- The end of a push rod, where it drives a swinging roller arm inside a pallet truck's fork.
- Datum: the axis of the arm's pin, 16 in diameter, lying across the rod.
- The pin is held in two cheeks with inner faces 95 apart. It runs in two bushes, 16 bore, 18 outside, 20 long.
- A length adjuster, M16 left-hand, comes in along the rod's centre line; its end stops 28.5 from the pin's axis. Its locknut bears on the head 50.5 from that axis.
- Load: a push of 29 kN at rated load, 39 kN at the relief valve. It never pulls hard.
- The arm swings 54 degrees about the pin.
- The fork's top plate comes within 16 above the pin's axis.
- The pivot pin that the arm swings on, 20 in diameter, passes under the head. At full lift its axis is 24.4 below the rod's centre line.
- No grease point can be reached. 600 a year.

Height is the tight dimension. A block 25.4 high leaves about 3 mm under the fork's plate and 1.7 mm over the arm's pivot pin, but only 3.7 mm of steel over the 18 mm bush hole. That is enough because the rod pushes: the pin bears on the solid side toward the adjuster, and the 4 mm nose beyond it only closes the eye. The 1.7 mm is for the rod at its drawn length: 2 mm more at the adjuster uses it up, and the head strikes the pivot pin. So the gap must be checked at full lift after every adjustment.

I make it 93 wide, which leaves 1 mm to each cheek. The bushes then sit at the outer ends, right beside the cheeks, and the pin bends over a short span. Their pressure is 29,000 / (2 × 16 × 20) = 45 MPa.

It is a sawn S355 block with two holes. One is reamed across for the bushes, with lead-ins. The other is tapped M16 left-hand, 26 deep, and its drill point stops 5 mm short of the cross hole.

The part in FreeCAD (millimetres):

```python
"""Rod head."""

import FreeCAD as App
import Part
from FreeCAD import Vector

LEAD_IN = 0.5
HORN_BUSH = (16, 18, 20)
ROLLER_W = 93
ROD_W, ROD_HEAD_W, ROD_HEAD_NOSE, ROD_HEAD_TAIL = 25.4, ROLLER_W, 13, 50.5  # height, width, and from the pin's axis to the nose and to the face under the locknut
ADJUSTER_THREAD_L = 26
ROD_END_D = 16


def drill(part, points, way, diameter, depth, cone=False):
    """Holes in the part, from the points along a way; a blind one ends in the drill's cone."""
    for p in points:
        part = part.cut(Part.makeCylinder(diameter / 2, depth, p, way))
        if cone:
            part = part.cut(Part.makeCone(diameter / 2, 0, 0.3 * diameter, p + way * depth, way))
    return part


def tapped(part, points, way, size, depth):
    """Blind threads: the major diameter as deep as the thread, and the tap drill three pitches further."""
    part = drill(part, points, way, size, depth)
    return drill(part, points, way, TAP_DRILL[size], depth + 3 * PITCH[size], cone=True)


def lead_in(part, *diameters):
    """Chamfers the mouths of the reamed holes of these sizes."""
    mouths = [e for e in part.Edges if isinstance(e.Curve, Part.Circle) and e.isClosed() and any(abs(2 * e.Curve.Radius - d) < 0.01 for d in diameters)]
    return part.makeChamfer(LEAD_IN, mouths)


PITCH = {3: 0.5, 4: 0.7, 5: 0.8, 6: 1, 8: 1.25, 10: 1.5, 12: 1.75, 16: 2}
TAP_DRILL = {3: 2.5, 4: 3.3, 5: 4.2, 6: 5, 8: 6.8, 10: 8.5, 12: 10.2, 16: 14}

head = Part.makeBox(ROD_HEAD_NOSE + ROD_HEAD_TAIL, ROD_HEAD_W, ROD_W, Vector(-ROD_HEAD_NOSE, -ROD_HEAD_W / 2, -ROD_W / 2))
head = drill(head, [Vector(0, -ROD_HEAD_W / 2, 0)], Vector(0, 1, 0), HORN_BUSH[1], ROD_HEAD_W)
head = lead_in(head, HORN_BUSH[1])
head = tapped(head, [Vector(ROD_HEAD_TAIL, 0, 0)], Vector(-1, 0, 0), ROD_END_D, ADJUSTER_THREAD_L)  # left-hand

result = head
Part.show(result)
```
